Each plug-in wing of a small drone must lock by itself when it is pushed home, and let go when a thumb presses on its upper skin. Distances are out from the aircraft's centre plane, and depths are below that skin. The fuselage side has a plastic wall from 28 to 29.5 mm, with a window 18.4 mm wide from 3.8 to 7.1 mm deep. Behind the window the fuselage's foam is cleared in to 23.5 mm, from 2.2 to 14.2 mm deep. In the wing, an end rib from 32.5 to 34.5 mm is notched to a depth of 7.4 mm, and the foam behind it is cleared to 4.7 mm as far as 57 mm; from there out to 70 mm it can be glued to. The wing weighs 0.3 kg and may pull outward at three times gravity, 9 N. Two go on every aircraft, 6,000 a year.

A snap that is pressed again and again needs a material that bends without cracking, so the latch is unfilled nylon, moulded in one piece with its spring.

The plate is 18 mm wide, 2.2 mm thick and flush with the skin. Its outer 13 mm is glued, and the rest is a free arm of about 29 mm to the barb. A step takes the arm's end down to the window. The barb's ramp presses it down through the window; it then springs up, and its face stands 1.2 mm above the window's upper edge.

To let go, the barb must drop 1.2 mm, and the window leaves 1.6 mm below it. Snapping in strains the arm by 1.5 × 2.2 × 1.2 / 29.4² = 0.5%, which nylon stands. Four ribs, 0.5 mm high, show the thumb where to press.

The model, in CadQuery:

```python
"""Wing latch. x runs out from the aircraft's centre plane, and the wing's upper skin lies at z = 221.2."""

import cadquery as cq

STUB_X = 28
WING_LATCH_Y, WING_LATCH_END, WING_LATCH_TOP, WING_LATCH_T, WING_LATCH_R = (208, 226), 70, 221.2, 2.2, 8


def wing_latch_profile():
    """Thumb plate, step and barb in (x, z): pressing the plate frees the barb from the fuselage's wall."""
    top, t = WING_LATCH_TOP, WING_LATCH_T
    return [(WING_LATCH_END, top - t), (WING_LATCH_END, top), (31, top), (30.8, 217.3), (STUB_X - 0.4, 217.3), (STUB_X - 0.4, 218.6), (STUB_X - 1.2, 218.6), (STUB_X - 4, 216.6), (STUB_X - 4, 215.7), (33, 215.7), (33.6, top - t)]


y0, y1 = WING_LATCH_Y
latch = (
    cq.Workplane("XZ")
    .polyline(wing_latch_profile())
    .close()
    .extrude((y1 - y0) / 2, both=True)
    .edges("|Z and >X")
    .fillet(WING_LATCH_R)
)

# thumb ribs
ribs = (
    cq.Workplane("XY", origin=(44, 0, WING_LATCH_TOP))
    .rarray(3.5, 1, 4, 1)
    .slot2D(12, 1.4, 90)
    .extrude(0.5)
)

result = latch.union(ribs)
```
